Each track of a mower turns round a front idler: a steel disc welded onto a hub that runs on two ball bearings. The datum is the disc's middle plane.
- The disc is 15 mm thick with a 65.2 mm bore.
- Bearings are 20 x 47 x 14 mm, with outer faces 40 mm to each side. A 52 mm spacer sets their inner rings.
- A 46 mm soil collar on the axle reaches from 1 to 6 mm outside each bearing and needs a bore round it.
- A 39 mm spacer collar must pass between the bearings.
- Fork cheeks stand 53.5 mm to each side.
- Radial load is up to 5.8 kN, in mud and dust.
- The axle nuts must not squeeze the balls.
- 600 a year.

The hub is turned from S235 bar, which welds readily to the disc. Welding would pull finished seats out of round, so both are bored afterwards.

The body is 64.8 mm across and 96 mm long, which leaves 5.5 mm to each fork cheek. Over the bearings the wall is 8.9 mm thick.

Each seat is 46.98 mm, a light press on the outer ring. It runs 8 mm past the bearing's outer face, so the soil collar stands inside the bore and forms a narrow labyrinth ahead of the seal.

The shoulders lie 25.9 mm from the middle, while the inner rings stop at 26 mm. That 0.1 mm at each side keeps the nut force in the spacer and off the balls. Between the shoulders the bore is 41 mm, which lets the spacer's collar through with 1 mm all round.

The model, in build123d:

```python
"""Idler hub."""

import math
from build123d import *

ROLLER_W = 96
WHEEL_BEARING, BEARING_SPAN, SHOULDER_D = (20, 47, 14), 80, 41  # 6204-RS, the seal outward
BEARING_PRESS, BEARING_FLOAT = 0.02, 0.1  # seats N7, and deeper than the spacer asks, so that the axle nuts never load the balls
HUB_D = 65


def contour(points, radii):
    """A closed wire through points, each corner rounded by its radius."""
    edges, ends = [], []
    for before, corner, after, radius in zip([points[-1], *points], points, [*points[1:], points[0]], radii):
        a, b = (before - corner).normalized(), (after - corner).normalized()
        half = math.radians(a.get_angle(b)) / 2
        back = radius / math.tan(half) if radius else 0
        crown = corner + (a + b).normalized() * (radius / math.sin(half) - radius) if radius else None
        ends.append((corner + a * back, crown, corner + b * back))
    for (start, crown, end), following in zip(ends, [*ends[1:], ends[0]]):
        if crown is not None:
            edges.append(Edge.make_three_point_arc(start, crown, end))
        if (following[0] - end).length > 1e-6:
            edges.append(Edge.make_line(end, following[0]))
    return Wire(edges)


def outline(corners, radius=0, holes=()):
    """A face from corners (u, v) or (u, v, corner radius)."""
    if sum(a[0] * b[1] - a[1] * b[0] for a, b in zip(corners, [*corners[1:], corners[0]])) < 0:
        corners = corners[::-1]
    return Face(contour([Vector(c[0], c[1]) for c in corners], [c[2] if len(c) > 2 else radius for c in corners]), list(holes))


def bearing_bore(half):
    """Both seats of a wheel, from +z to -z, each with a lead-in and a shoulder."""
    seat, shoulder = (WHEEL_BEARING[1] - BEARING_PRESS) / 2, BEARING_SPAN / 2 - WHEEL_BEARING[2] - BEARING_FLOAT
    side = [(seat + 1, half), (seat, half - 1), (seat, shoulder), (SHOULDER_D / 2, shoulder)]
    return side + [(r, -z) for r, z in reversed(side)]


half, r = ROLLER_W / 2, HUB_D / 2 - 0.1
with BuildPart() as hub:
    with BuildSketch(Plane.XZ):
        add(outline(bearing_bore(half) + [(r - 1, -half), (r, 1 - half), (r, half - 1), (r - 1, half)]))
    revolve(axis=Axis.Z)

result = hub.part
```
